- Links a lifting slider to a suction nozzle, through a hollow motor: it passes thrust forwards and vacuum back, and turns with the nozzle.
- Datum: the rear face of the nozzle's stem, where the tube stops. The stem has an M2.5 thread, 5 mm deep, opened to 2.6 mm over its first 1.2 mm.
- Up to 73.5 mm, bearing air at 5 bar surrounds it and must not leak into the vacuum.
- From 73.5 to 108.5 mm it is bonded in a 3.03 mm hole.
- From there to the slider it passes bores of 3.4 mm and more without touching.
- At 195.4 mm a collar 0.6 thick stops against it, followed by two bearings of 2.5 bore, 5.2 mm together, and an M2.5 nut 3.5 long.
- Behind the nut, a fixed bore of 2.0 mm must seal on it without contact.
- It also leads static charge from the stem to the collar and bearings.
- Thrust 3 N; threads tightened with 0.06 N m. Low mass counts.
- 300 a year.

The tube is long and thin, but 3 N asks little of it. At 3 mm outside and 1 mm inside, the free span of 87 mm buckles at about 350 N. Drawn 6061-T6 tube is light enough and needs turning only at its ends; it is then anodised orange. Both threads, both shoulders and the journal are masked, as the oxide would stop the static charge.

Two shoulders, 195.4 mm apart, fix the distance from nozzle to slider. In front of the first is 4 mm of M2.5 thread for the stem, whose opened mouth clears the thread's run-out. Thread sealant keeps the bearing air out of the vacuum there. Behind the second, a 2.5 mm journal takes collar and bearings, and its end is threaded for the nut.

The threads are the weakest place. Tightening with 0.06 N m pulls with about 120 N on 2.2 mm² of core, or 55 N/mm², well within this alloy.

Last comes a plain tail of 1.94 mm, 3.5 mm long. In the 2.0 mm bore it leaves a gap of 0.03 mm all round, which throttles the leak with nothing to rub.

The part in CadQuery (millimetres):

```python
"""Push tube."""

import cadquery as cq

STROKE = 12
LEAD = 0.3
STEM_BOSS_Z = 5.5
TUBE_D, TUBE_BORE = 3, 1
TUBE_THREAD, TUBE_NOSE = 2.5, 4  # M2.5 at both ends, tightened with 0.06 N m
SEAL_BORE, SEAL_PLAY, SEAL_L = 2, 0.06, 3.5  # the tube's plain tail turns in the slider's cap as a gap seal
FRONT_PLATE_X = 140
BEARING_LIP = 0.5
ROTOR_BEARING = (5, 6.6, 9.4, 11, 4)  # MR115: bore, inner ring, outer ring's bore, outside, width
BEARING_W = ROTOR_BEARING[4]
ROTOR_L = 12
CARRIER_L, CARRIER_SEAT = 3.7, 2.5
WAVE_H = 0.8
FRONT_BEARING_X = FRONT_PLATE_X + BEARING_LIP
ROTOR_X = FRONT_BEARING_X + BEARING_W
REAR_BEARING_X = ROTOR_X + ROTOR_L
ROTOR_NUT_X = REAR_BEARING_X + BEARING_W
CARRIER_X = ROTOR_NUT_X - CARRIER_SEAT
CUP_X = CARRIER_X + CARRIER_L + WAVE_H
CUP_FLOOR = 3
BUFFER_T = 1
MAGNET_X = CUP_X + CUP_FLOOR
SLIDER_X = MAGNET_X + BUFFER_T + STROKE  # raised
SWIVEL_BEARING = (2.5, 3.7, 4.9, 6, 2.6)  # 682XZZ
SWIVEL_Z = 23
COLLAR_L = 0.6
COLLAR_Z = SWIVEL_Z - COLLAR_L
SWIVEL_NUT_L = 3.5
TUBE_L = SLIDER_X + COLLAR_Z - STEM_BOSS_Z  # between its shoulders

TUBE_TAIL = TUBE_L + COLLAR_L + 2 * SWIVEL_BEARING[4] + SWIVEL_NUT_L  # where the rear thread ends
TUBE_END = TUBE_TAIL + SEAL_L

seal = SEAL_BORE - SEAL_PLAY
tube = (
    cq.Workplane("XZ")
    .polyline([
        (TUBE_BORE / 2, -TUBE_NOSE),
        (TUBE_THREAD / 2 - LEAD, -TUBE_NOSE),
        (TUBE_THREAD / 2, -TUBE_NOSE + LEAD),
        (TUBE_THREAD / 2, 0),
        (TUBE_D / 2, 0),
        (TUBE_D / 2, TUBE_L),
        (TUBE_THREAD / 2, TUBE_L),
        (TUBE_THREAD / 2, TUBE_TAIL - LEAD),
        (seal / 2, TUBE_TAIL),
        (seal / 2, TUBE_END - LEAD),
        (seal / 2 - LEAD, TUBE_END),
        (TUBE_BORE / 2, TUBE_END),
    ])
    .close()
    .revolve(360, (0, 0, 0), (0, 1, 0))
)

result = tube
```
